One plug closes the side bore through which a control spool is fitted into a knee damper. It also sets the spool's rest position. 600 a year.

Depths from the body's outer face:
- flange seat 11.7 mm wide at 1 mm; seal bore 9.9 mm wide down to 2.6 mm, with a lead-in for the O-ring over its first 0.6 mm, 20° to the axis and 10.34 mm wide at the mouth; M9 × 0.5 thread from there to 6.4 mm;
- at rest, the spool's flat tail must lie at 3.2 mm. Its collar is 6 mm wide and 0.6 mm thick, and a spring of the same width stands on the inner side;
- a 3.5 mm drilling centred at 6.7 mm brings oil in from the side and must stay mostly open.

The plug sees 230 bar over the whole seal bore. The O-ring is 8 × 1 mm. Nothing may stand out of the outer face, because the damper rocks between close walls.

Pressure pushes on the 9.9 mm bore with 23 × 77 = 1.77 kN. The plug is turned from stainless 303. Nearly 3 mm of M9 thread carries this, at 1,770 / (π × 9 × 2.7) = 23 MPa mean shear.

The spool's rest position needs a firm stop, so a flange 1 mm thick and 11.5 mm wide screws home on its seat and ends flush. The O-ring lies right behind it, on an 8.3 mm neck that squeezes the cord by a fifth.

The spool rests inside the plug. A cup 7 mm wide and 2.4 mm deep puts its floor at 3.2 mm and leaves 0.5 mm around collar and spring. The plug ends at 5.6 mm and covers only the edge of the oil drilling.

From outside, a 5 mm hexagon socket is 1.8 mm deep, with its pilot at 2.1 mm. That leaves a web of 1.1 mm before the cup. As a clamped plate 5 mm wide it bears about 90 MPa.

The part in CadQuery (millimetres):

```python
"""Spool plug."""

import math
import cadquery as cq

SQUEEZE = 0.2
PLUG_KEY_DEPTH = 1.8
SPOOL_PLUG, SPOOL_PLUG_FLANGE, SPOOL_PLUG_KEY, SPOOL_CUP = 9, 11.5, 5, (7, 2.4)
PLUG_FLANGE_T, PLUG_NECK, FLANGED_L, GLAND_OVER = 1, 2.6, 5.6, 0.9  # the O-ring lies in the neck, in a bore this much over the thread


def flanged_plug_section(d, flange_d):
    """From the inner end to the outer face at 0: thread, the neck for its O-ring, and flange."""
    neck = (d + GLAND_OVER) / 2 - (1 - SQUEEZE)
    return [(d / 2 - 0.3, -FLANGED_L), (d / 2, 0.3 - FLANGED_L), (d / 2, -PLUG_NECK), (neck, -PLUG_NECK), (neck, -PLUG_FLANGE_T),
            (flange_d / 2, -PLUG_FLANGE_T), (flange_d / 2, -0.2), (flange_d / 2 - 0.2, 0)]


SPOOL_PLUG_SECTION = flanged_plug_section(SPOOL_PLUG, SPOOL_PLUG_FLANGE)
PLUG_PILOT = PLUG_KEY_DEPTH + 0.3
section = SPOOL_PLUG_SECTION
key = SPOOL_PLUG_KEY
cup = SPOOL_CUP

top = cq.Workplane("XY")
inner_end = cq.Workplane("XY", origin=(0, 0, -FLANGED_L))

plug = (
    cq.Workplane("XZ")
    .polyline([*section, (0, 0), (0, -FLANGED_L)])
    .close()
    .revolve(360, (0, 0, 0), (0, 1, 0))
    .copyWorkplane(top)
    .polygon(6, key / math.cos(math.radians(30)))
    .cutBlind(-PLUG_KEY_DEPTH)
    .copyWorkplane(top)
    .circle(key / 2)
    .cutBlind(-PLUG_PILOT)
    .copyWorkplane(inner_end)
    .circle(cup[0] / 2)
    .cutBlind(cup[1])
)

result = plug
```
